- Closes the top of the connector box behind a robot's base and carries the encoder battery. 200 a year.
- Datum: the outside of the box's rear wall, the box's centre plane and the floor.
- Box: 289.8 mm wide, top face 166.6 mm high. Each side has two M4 nuts 152 mm high, at 19 and 59 mm forward.
- A 5 mm foam seal lies round the top window and should be squeezed to 3.4 mm. The window is 268 mm wide, from 10 to 65 mm forward.
- The cast base starts 81 mm forward and is 168 mm high. A cover plate on it starts 104 mm forward.
- Battery: 74 x 30 x 31 mm, hung through the window on two M4 studs 62 mm apart. An earth wire also ends on the lid.
- Push buttons on the rear wall, 138 mm high and 2 mm proud, should be shielded from drips and falling dust. The cable plugs below them have their own seals.

Screws through the top would pierce the sealed area, so the lid is a shallow U that slips over the box and is screwed from the sides. Its inside is 290.4 mm wide, 0.3 mm free on each side. The side holes set the underside at 170 mm, which squeezes the foam to 3.4 mm.

Steel sheet of 1.9 mm, laser cut, bent and painted, is stiff enough between the flanges. These reach down to 144 mm, past the screws.

The top runs 97 mm forward. It laps over the base by 16 mm with 2 mm of air, and stops 7 mm before the cover plate. At the rear it overhangs the wall by 14 mm and turns down as a drip lip above the buttons.

Three 4 mm holes take clinched studs: two for the battery, 47 mm forward so that it hangs inside the window, and one for earth. The paint is masked round the earth stud, so that the wire's lug lies on bare steel. No screw goes through the top.

The part in build123d (millimetres):

```python
"""Box lid. X points forward, and its zero lies 365 mm forward of the outside of the box's rear wall; Y is 0 on the box's centre plane, Z on the floor."""

import math
from collections import namedtuple
from functools import cache
from build123d import *

CUT = Mode.SUBTRACT
Holes = namedtuple("Holes", "plane spots d depth kind pitch counterbore", defaults=("through", 0, None))
Metric = namedtuple("Metric", "pitch clearance head key counterbore")
METRIC = {3: Metric(0.5, 3.4, 5.5, 2.5, 6), 4: Metric(0.7, 4.5, 7, 3, 7.6), 5: Metric(0.8, 5.5, 8.5, 4, 10),
          6: Metric(1, 6.6, 10, 5, 11), 8: Metric(1.25, 9, 13, 6, 15), 10: Metric(1.5, 11, 16, 8, 18),
          12: Metric(1.75, 13.5, 18, 10, 20), 16: Metric(2, 18, 24, 14, 34)}


def level(z, x=0, y=0):
    return Plane((x, y, z), (1, 0, 0), (0, 0, 1))


def under(z, x=0, y=0):
    return Plane((x, y, z), (1, 0, 0), (0, 0, -1))


def left(y, x=0, z=0):
    return Plane((x, y, z), (1, 0, 0), (0, 1, 0))


def right(y, x=0, z=0):
    return Plane((x, y, z), (1, 0, 0), (0, -1, 0))


def fore(x, z=0, y=0):
    return Plane((x, y, z), (0, 1, 0), (1, 0, 0))


def aft(x, z=0, y=0):
    return Plane((x, y, z), (0, -1, 0), (-1, 0, 0))


def polar(radius, angle):
    return radius * math.cos(math.radians(angle)), radius * math.sin(math.radians(angle))


def ring(circle, count, start=0):
    return [polar(circle / 2, start + 360 * k / count) for k in range(count)]


def grid(xs, ys):
    return [(x, y) for x in xs for y in ys]


def clear(plane, spots, m, depth, sunk=0):
    return Holes(plane, spots, METRIC[m].clearance, depth, counterbore=sunk and (METRIC[m].counterbore, sunk))


def tapped(plane, spots, m, depth, through=False, pitch=None, counterbore=None):
    return Holes(plane, spots, m, depth, "tap" if through else "blind tap", pitch or METRIC[m].pitch, counterbore)


def clinched(plane, spots, m, depth):
    return Holes(plane, spots, CLINCH[m][0], depth)


def zero_mark(plane, d=6, depth=6):
    """One of two reamed holes, either side of a joint, whose gauge pins stand parallel and in line at the axis's zero"""
    return Holes(plane, [(0, 0)], d, depth, "blind ream")


DOWEL_PLAY = 0.03  # of the reamed hole that slips over a dowel
TAP_RUN_OUT = 3  # pitches of core hole under a blind thread
SHEET = 1.9
CLINCH = {3: (4.2, 6.3, 1.5), 4: (5.4, 7.9, 2)}  # shank, body and height of a self-clinching nut
Cycloidal = namedtuple("Cycloidal", "output body flange flange_from seat length shaft case_screws output_screws ratio dowels")
J1_UNIT = Cycloidal(170, 200, 254, 55, 73, 88, 100, (230, 8, 12), (140, 9, 12), 35, ())
FOOT_BOLTS, FOOT_DOWELS, FOOT_H = ring(456, 3), ring(506, 3)[1:], 42
BASE_H, DECK_TOP, DECK_UNDER = 190, 120, 98
TUNNEL_FLOOR = 16
BOX_HALF = 143
RELIEF_SCREWS = grid([-62, 62], [0])
RELIEF_AT, BASE_EARTH_AT = (-216, -8), (-222, 72)  # under the service cover
SERVICE_Z = 169
SERVICE_SCREWS = grid([-251, -193], [-93, 93])
PIVOT_Z, PIVOT_END, PIVOT_D, PIVOT_LENGTH = 118, 205, 20, 60
BASE_HOLES = {
    "feet": clear(level(FOOT_H), FOOT_BOLTS, 16, FOOT_H, 2),
    "dowel": Holes(under(0, *FOOT_DOWELS[0]), [(0, 0)], 10 + DOWEL_PLAY, 14, "ream"),
    "output": clear(under(DECK_UNDER), ring(*J1_UNIT.output_screws[:2]), 12, DECK_TOP - DECK_UNDER, 2),
    "service": tapped(level(SERVICE_Z), SERVICE_SCREWS, 5, 10),
    "relief": tapped(level(TUNNEL_FLOOR, *RELIEF_AT).rotated((0, 0, 90)), RELIEF_SCREWS, 5, TUNNEL_FLOOR, True),
    "earth": tapped(level(TUNNEL_FLOOR, *BASE_EARTH_AT), [(0, 0)], 4, TUNNEL_FLOOR, True),
    "pivot": Holes(fore(PIVOT_END + 1, PIVOT_Z), [(0, 0)], PIVOT_D - 0.02, PIVOT_LENGTH + 2, "blind ream"),
    "zero": zero_mark(right(-153, 0, BASE_H - 9)),
    "left": tapped(left(BOX_HALF, -275, 80), grid([0], [-52, 52]), 5, 10),
    "right": tapped(right(-BOX_HALF, -275, 80), grid([0], [-52, 52]), 5, 10),
}
BOX_REAR = -365
BOX_FRONT = -268
LID_Z = 170
LID_REAR = -378
BOX_SIDE, LID_PLAY = BOX_HALF + SHEET, 0.3
SOCKET_Z, POWER_Y, SIGNAL_Y, TOOL_Y, AIR_Y = 92, -72, 22, 68, 112
BUTTON_Z = 138
BUTTON_YS = range(-75, 76, 30)
BUTTON_D = 12
POWER_SCREWS = grid([-41.5, 41.5], [-16, 16])
BATTERY_AT = (-318, 80)
BATTERY_STUDS = grid([0], [-31, 31])
BOX_HOLES = {
    "left": clear(BASE_HOLES["left"].plane.offset(SHEET), BASE_HOLES["left"].spots, 5, SHEET),
    "right": clear(BASE_HOLES["right"].plane.offset(SHEET), BASE_HOLES["right"].spots, 5, SHEET),
    "lid left": clinched(left(BOX_SIDE, -326, 152), grid([-20, 20], [0]), 4, SHEET),
    "lid right": clinched(right(-BOX_SIDE, -326, 152), grid([-20, 20], [0]), 4, SHEET),
    "power": clinched(aft(BOX_REAR, SOCKET_Z, POWER_Y), POWER_SCREWS, 4, SHEET),
    "sockets": Holes(aft(BOX_REAR, SOCKET_Z), grid([-SIGNAL_Y, -TOOL_Y], [0]), 20.3, SHEET),
    "air": Holes(aft(BOX_REAR, SOCKET_Z, AIR_Y), [(0, 0)], 20.3, SHEET),
    "buttons": Holes(aft(BOX_REAR, BUTTON_Z), grid(BUTTON_YS, [0]), BUTTON_D + 0.2, SHEET),
    "earth": Holes(fore(BOX_REAR + SHEET, BUTTON_Z, -112), [(0, 0)], 4, SHEET),
}
LID_HOLES = [clear(h.plane.offset(SHEET + LID_PLAY), h.spots, 4, SHEET) for h in (BOX_HOLES["lid left"], BOX_HOLES["lid right"])]
LID_EARTH, LID_BATTERY = Holes(under(LID_Z, -312, -50), [(0, 0)], 4, SHEET), Holes(under(LID_Z, *BATTERY_AT), BATTERY_STUDS, 4, SHEET)


def outline(points, plane=Plane.XY):
    """A face through corners (x, y) or (x, y, corner radius)."""
    face = Face(Wire.make_polygon([p[:2] for p in points]))
    for x, y, radius in (p for p in points if len(p) > 2):
        face = face.fillet_2d(radius, [face.vertices().sort_by_distance((x, y, 0))[0]])
    return plane * face


def turned(profile, plane=Plane.XY, mode=Mode.ADD):
    """Revolves corners (radius, height) about the plane's normal."""
    revolve(plane.location * outline(profile, Plane.XZ), Axis(plane.origin, plane.z_dir), mode=mode)


def disc(d, z0, z1, plane=Plane.XY, mode=Mode.ADD, spots=((0, 0),)):
    with Locations(*[plane.location * Pos(x, y, (z0 + z1) / 2) for x, y in spots]):
        Cylinder(d / 2, abs(z1 - z0), mode=mode)


def prism(points, z0, z1, plane=Plane.XY, mode=Mode.ADD):
    extrude(outline(points, plane.offset(z0)), z1 - z0, plane.z_dir, mode=mode)


def drill(*patterns):
    for h in patterns:
        disc(h.d, 0, -h.depth, h.plane, CUT, h.spots)
        if h.kind == "blind tap":
            disc(h.d - h.pitch, 0, -h.depth - TAP_RUN_OUT * h.pitch, h.plane, CUT, h.spots)
        if h.kind == "blind ream":
            r, floor = h.d / 2, -h.depth
            for x, y in h.spots:
                turned([(0, floor), (r, floor), (0, floor - 0.6 * r)], Plane(h.plane.location * Pos(x, y)), CUT)  # the drill's point
        if h.counterbore:
            disc(h.counterbore[0], 0, -h.counterbore[1], h.plane, CUT, h.spots)


def folded(path, thickness):
    """The section of a bent sheet from the corners of its middle line; the inside radius is one thickness."""
    line = [Vector(p) for p in path]
    ways = [(b - a).normalized() for a, b in zip(line, line[1:])]
    sides = {1: [], -1: []}
    for p, a, b in zip(line, ways[:1] + ways, ways + ways[-1:]):
        mitre, turn = Vector(0, 0, 1).cross(a + b) / (1 + a.dot(b)), a.cross(b).Z
        for side, corners in sides.items():
            x, y, _ = p + mitre * (side * thickness / 2)
            corners.append((x, y, thickness * (1 if turn * side > 0 else 2)) if abs(turn) > 1e-6 else (x, y))
    return sides[-1] + sides[1][::-1]


@cache
def make_box_lid():
    side, top = BOX_SIDE + LID_PLAY + SHEET / 2, LID_Z + SHEET / 2
    with BuildPart() as lid:
        prism(folded([(-side, 144), (-side, top), (side, top), (side, 144)], SHEET), LID_REAR + 5, BOX_FRONT, fore(0))
        prism(folded([(LID_REAR, 156), (LID_REAR, top), (BOX_REAR, top)], SHEET), 2 - BOX_HALF, BOX_HALF - 2, right(0))  # drip lip
        drill(*LID_HOLES, LID_EARTH, LID_BATTERY)
    return lid.part


result = make_box_lid()
```
